- Closes the top of a clear display case behind a cover that swings up and over.
- Origin: middle of the case's front edge, level with the top of the side walls; x to the side, y to the rear, z up.
- The acrylic side walls carry it, with faces at x = ±124.5 and ±127.5. Each has a notch from y = 3.1 to 8.9, through which the cover's ear is lifted out. The back panel is at y = 76.
- The cover is 3 mm thick and turns about y = 6, z = -1.5. Shut, its rear face is at y = 7.5. Its upper edge sweeps a radius of 2.5 mm. Two horns, at x = ±121 to ±124, sweep 4.74 mm.
- Raised, the cover leans on the wall at 192°. Nothing may stop it sooner.
- Gap to the shut cover: no more than 1.5 mm, except at the horns.
- Height available: 4 mm.
- Yearly need: 2,000, for living rooms.

The plate is 3 mm clear acrylic, laser cut and cemented on top of the acrylic walls. It is 255 mm wide and runs from y = 8.5 to the back panel.

The cover's swing sets that front edge. It lies 1 mm behind the shut cover. Its lower corner is √(2.5² + 1.5²) = 2.92 mm from the axis, so the cover's upper edge, sweeping 2.5 mm, passes 0.4 mm clear. The plate's upper corner just meets the raised cover at 192°, when the cover is already on the wall.

The horns reach back to y = 10.74, so each has a relief 5 mm wide and 2.5 mm deep that ends at y = 11. That leaves 1 mm on either side of the horn.

Over the side walls the edge steps back 0.4 mm to y = 8.9, flush with the notches. An ear going in or out finds no ledge.

The model, in CadQuery:

```python
"""Top. Lies on the sides, behind the pivot notches, with a relief for each horn of the cover.

Here y = 0 is the plate's front edge, which lies 8.5 behind the case's front edge; x and z are the case's.
"""

import cadquery as cq

WIDTH = 255
DEPTH = 79
WALL = 3  # sheet of the frame and the back
INNER_W = WIDTH - 2 * WALL
FRAME_D = DEPTH - WALL
PIVOT_Y = 6
PIVOT_D = 5.8  # the seat
TOP_SETBACK = 8.5  # the top plate's edge, 1 behind the shut cover
POST_W = PIVOT_Y - PIVOT_D / 2
END_STEP = POST_W + PIVOT_D - TOP_SETBACK  # sets the top plate's ends flush with the notches
GAP = 0.5  # to each side
HORN_W = 3  # a horn over each ear bears on the side while the cover is raised
RELIEF_W, RELIEF_D = 5, 2.5  # in the top plate, where the horns swing through
PANE_W = INNER_W - 2 * GAP
HORN_X = (PANE_W - HORN_W) / 2
FROM_EDGE = (True, False)

top = (
    cq.Workplane("XY")
    .rect(WIDTH, FRAME_D - TOP_SETBACK, centered=FROM_EDGE)
    .extrude(WALL)
    .pushPoints([(-HORN_X, 0), (HORN_X, 0)])
    .rect(RELIEF_W, RELIEF_D, centered=FROM_EDGE)
    .cutBlind(WALL)
    .rarray(WIDTH - WALL, 1, 2, 1)
    .rect(WALL, END_STEP, centered=FROM_EDGE)
    .cutBlind(WALL)
)

result = top
```
